- Holds the eight wire terminals of one data port; an installer punches solid wires down into it from above.
- Datum: block centre, z from board top; mm.
- Blades: at x ±4.2, y ±2.3 and ±6.1; 0.46 thick, 3 wide, barbed to 3.3 near z 2.2, standing at 45 degrees to x; shoulders rest at z 1.2, tips at z 10.4. Tails 0.65 wide go on through the board.
- Wires: insulation about 1 thick, run along x across a blade, and come to rest just above z 8. Pairs arrive between the two rows of blades.
- Tool: 100 N downward.
- Room: neighbouring blocks at 15.88 pitch in x; y -11.4 to +10.5; height 15.
- Flame-retardant, insulating; straight-opening moulds only.
- Quantity: 960,000 a year.

Tool, wires and blades all come from above, so every hollow opens upward and one straight draw moulds it. PC V0 is tough under repeated blows.

The block is 13.4 x 17.4 x 12, which leaves 2.5 between neighbours. Two rows, 5 wide, stand on a 1.2 floor with a 3.4 channel between them for the incoming pairs.

Each blade stands cornerwise in a square well of 2.55. Its 3.3 barbs span about 2.65 across the well, so they bite its corners and hold the blade. Above them the well's draft and the blade's taper leave the tines about 0.45 a side to spread at the wire. Walls stay at 1 or more after draft.

Wire slots are 0.8 wide at the bottom, less than the insulation, so they grip it. They stop at z 8, which sets the wire's depth in the blade, and flare to 2.4 at the top to guide it. Floor holes of 1.0 pass the tails.

The model, in CadQuery:

```python
"""Terminal housing."""

from math import radians, tan
import cadquery as cq

DRAFT = 0.5
BLOCK_L = 17.4
BLOCK_H = 12
ROW_PITCH = 8.4
ROW_W = 5
WAY_PITCH, PAIR_PITCH = 3.8, 8.4
WAY_YS = [(pair * PAIR_PITCH + way * WAY_PITCH) / 2 for pair in (-1, 1) for way in (-1, 1)]
WAY_AT = [(row * ROW_PITCH / 2, y) for row in (-1, 1) for y in WAY_YS]
BLOCK_FLOOR, WELL, BLOCK_HOLE, BLOCK_R = 1.2, 2.55, 1, 0.5
WIRE_W, WIRE_FLOOR, WIRE_R, LEAD_W, LEAD_H = 0.8, 8, 0.3, 2.4, 1.5


def symmetric(*half):
    """An outline from its right half."""
    return [*half, *[(-x, *rest) for x, *rest in reversed(half)]]


width, rise = ROW_PITCH + ROW_W, BLOCK_H - BLOCK_FLOOR
throat = WIRE_W / 2 + (BLOCK_H - LEAD_H - WIRE_FLOOR) * tan(radians(DRAFT))
spread = rise * tan(radians(DRAFT))

outline = cq.Sketch().rect(width, BLOCK_L).vertices().fillet(BLOCK_R)
block = cq.Workplane("XY").placeSketch(outline).extrude(BLOCK_H, taper=DRAFT)

gap = (ROW_PITCH - ROW_W) / 2
channel = (
    cq.Workplane("XZ", origin=(0, BLOCK_L / 2, BLOCK_FLOOR))
    .polyline(symmetric((gap - spread, 0), (gap, rise)))
    .close()
    .extrude(BLOCK_L)
    .edges("|Y and <Z")
    .fillet(BLOCK_R)
)
block = block.cut(channel)

# a blade stands cornerwise in each well
well = (
    cq.Workplane("XY", origin=(0, 0, BLOCK_FLOOR))
    .rect(WELL, WELL)
    .workplane(offset=rise)
    .rect(WELL + 2 * spread, WELL + 2 * spread)
    .loft(ruled=True)
)
for x, y in WAY_AT:
    block = block.cut(well.translate((x, y, 0)))

# they grip the wires' insulation
slot = (
    cq.Workplane("YZ", origin=(-width / 2, 0, 0))
    .polyline(symmetric((WIRE_W / 2, WIRE_FLOOR), (throat, BLOCK_H - LEAD_H), (LEAD_W / 2, BLOCK_H)))
    .close()
    .extrude(width)
    .edges("|X and <Z")
    .fillet(WIRE_R)
)
for y in WAY_YS:
    block = block.cut(slot.translate((0, y, 0)))

holes = cq.Workplane("XY").pushPoints(WAY_AT).circle(BLOCK_HOLE / 2).extrude(BLOCK_FLOOR)
block = block.cut(holes)

result = block
```
